The base of a painting robot is open on its mounting side, where a thin sheet cover closes it. This part seals that joint.

- Cover: 3 mm aluminium, D-shaped. Its front is a half circle of 146 mm radius; the straight sides run back to 204 mm behind the circle's centre, with 30 mm corners.
- Land in the base: milled, following the cover's edge and about 15 mm wide.
- Fourteen M4 screws hold the cover, on a line about 7 mm inside its edge, at most 87 mm apart.
- The screws are turned in until 2 mm is left between cover and land, and thread locker holds them there; no stop sets this gap. If it is more than 2.3 mm, the screw heads touch the mounting plate.
- Purge air at 5 kPa inside, solvent vapour outside. No silicone.
- The cover is opened every few years. 150 a year.

Between screws 87 mm apart, a 3 mm aluminium cover bows outward when a hard gasket pushes back. Solid rubber would then leak midway. The 0.3 mm in hand under the screw heads would remain, as the cover doesn't bow at the screws. Soft closed-cell foam yields at the screws and still follows the cover between them.

The foam is 3 mm thick, so closing to 2 mm squeezes it by a third. That is enough to seal, and light enough for M4 screws to close. Only the foam resists them, and screws tightened hard would crush it. So each is turned in only until the cover beside it lies 2.5 mm below the base's mounting face, checked with a depth gauge. It is a solvent-proof, silicone-free grade.

The shape is a closed band that copies the cover's outline and is 15 mm wide, the full width of the land. Fourteen 4.5 mm holes run near its middle, which leaves foam on both sides of each screw, so air can't creep out along the threads. The holes also hold the band in place while the cover goes on.

It is cut in one piece from sheet, so there is no joint to leak.

The part in OpenSCAD (millimetres):

```openscad
// Base gasket.

$fn = 96;

BASE_COVER = [146, -204, 30];  // half width, rear, corner radius
BASE_COVER_LAND = 15;
FOAM = 3;
CLEARANCE = 4.5;  // M4

BASE_COVER_LINE = BASE_COVER[0] - BASE_COVER_LAND / 2;
BASE_COVER_SCREWS = concat(
    [for (angle = [-90:36:90]) BASE_COVER_LINE * [cos(angle), sin(angle)]],
    [for (p = [[-80, BASE_COVER_LINE], [-160, BASE_COVER_LINE],
               [BASE_COVER[1] + 7, 105], [BASE_COVER[1] + 7, 35]],
          side = [-1, 1])
        [p[0], side * p[1]]]
);

module base_cover_outline(grown = 0) {
    half = BASE_COVER[0] + grown;
    rear = BASE_COVER[1] - grown;
    corner = BASE_COVER[2] + grown;
    hull() {
        circle(half, $fn = 360);
        for (side = [-1, 1])
            translate([rear + corner, side * (half - corner)])
                circle(corner);
    }
}

module base_gasket() {
    linear_extrude(FOAM)
        difference() {
            base_cover_outline();
            base_cover_outline(-BASE_COVER_LAND);
            // Clearance holes for the screws
            for (p = BASE_COVER_SCREWS)
                translate(p)
                    circle(d = CLEARANCE);
        }
}

base_gasket();
```
